A bicycle saddle clamp is closed by an M8 × 1.25 bolt that comes up through an aluminium jaw, and this piece takes the bolt's 15,000 N and hands it to the jaw. It lies in a round trough of 7.6 mm radius that runs across the bicycle; measured from the trough's bottom on the bolt's axis, the bolt's tip stands 10.7 mm up and the saddle's shell begins at 14.7 mm, while the jaw's firm support is two webs, 6.1 to 8.6 mm to each side of that axis. The piece must roll in the trough as the bolt swings 10° each way, must not turn with the bolt, and works in rain and road salt; 100,000 a year are needed.

To roll, the underside is a cylinder of 7.5 mm radius, 0.1 mm less than the trough. A full round bar would be 15 mm high and hit the shell at 14.7 mm, so the top is cut flat and the nut is 10 mm high. Its length of 19.5 mm carries it past both webs, and lying lengthwise in the trough it cannot turn.

The hole is countersunk to 11 mm on the round side, which leads the bolt in and reaches all round the thread, and to 8.4 mm on the flat. That leaves 10 − 1.5 − 0.2 = 8.3 mm of thread, more than the 6.8 mm of a standard M8 nut.

The D section suits cold forming from 23MnB4 wire, with 0.9 mm rounded edges. The blank is drilled, tapped, hardened to class 10, plated and painted. Bending between the webs is hardest at the mouth of the hole, where I estimate 920 MPa, close to yield and still to be tested.

The model, in CadQuery:

```python
"""Barrel nut: x along it, across the bicycle, z up along the bolt.

z = 0 is the axis of its round side, 7.5 mm above the trough's bottom.
"""

import cadquery as cq

NUT_LENGTH = 19.5
NUT_R = 7.5
NUT_FLAT = 2.5
NUT_EDGE_R = 0.9
NUT_SINK_D = 8.4
NUT_LEAD_D = 11  # leads the bolt in on the round side, and is deep enough to go all round the thread
BOLT_D = 8


def make_nut_section(radius=NUT_R, flat=NUT_FLAT):
    above_flat = cq.Workplane("XY", origin=(0, 0, flat)).box(
        3 * NUT_LENGTH, 3 * radius, radius, centered=(True, True, False)
    )
    return (
        cq.Workplane("YZ")
        .circle(radius)
        .extrude(NUT_LENGTH, both=True)
        .cut(above_flat)
        .edges("|X")
        .edges(">Z")
        .fillet(NUT_EDGE_R)
    )


def make_nut_blank():
    return (
        cq.Workplane("YZ", origin=(-NUT_LENGTH / 2, 0, 0))
        .circle(NUT_R)
        .extrude(NUT_LENGTH)
        .edges("%CIRCLE")
        .fillet(NUT_EDGE_R)  # the ends of the flat are only tumbled
        .intersect(make_nut_section())
    )


nut = (
    make_nut_blank()
    .copyWorkplane(cq.Workplane("XY", origin=(0, 0, NUT_FLAT)))
    .cskHole(BOLT_D, NUT_SINK_D, 90)  # tapped M8
    .copyWorkplane(cq.Workplane("YX", origin=(0, 0, -NUT_R)))
    .cskHole(BOLT_D, NUT_LEAD_D, 90)
)

result = nut
```
